Each end of a robot track's two main beams needs a closure that also holds the track's end plate. The beam is a steel hollow section, 150 x 250 outside with 8 mm walls and outer corners of radius 16. The end plate is held to each beam by two M20 screws on the beam's vertical centreline, 50 above and 50 below its middle. When the carriage strikes the end stops, they push the plate outward with up to 12.5 kN per beam, 225 above the middle of the screws. We need 240 a year.

The open tube has no metal on its centreline to take the M20 screws, so the end gets a plate of its own: S355, 20 thick, which gives each screw a full diameter of thread. The push acts high up. Taken as a couple between the screws, it puts 12.5 x 225 / 100 + 6 = 34 kN on the upper one, or about 140 MPa in an M20.

The outline is 142 x 242 with corners of 12, so its edge runs along the middle of the tube's wall. That leaves a 4 mm ledge all round for the weld. The cap is laser cut and tumbled. Its holes are tapped only after it is welded on, so the heat cannot distort the threads.

The part in CadQuery (millimetres):

```python
"""Beam cap."""

import cadquery as cq

END_BOLT_PITCH = 100
BEAM_W = 150
BEAM_H = 250
BEAM_WALL = 8
CAP_T = 20

cap = (
    cq.Workplane("XY")
    .box(BEAM_W - BEAM_WALL, BEAM_H - BEAM_WALL, CAP_T, centered=(True, True, False))
    .edges("|Z")
    .fillet(1.5 * BEAM_WALL)
    .faces(">Z")
    .workplane(origin=(0, 0, CAP_T))
    .rarray(1, END_BOLT_PITCH, 1, 2)
    .hole(20)
)

result = cap
```
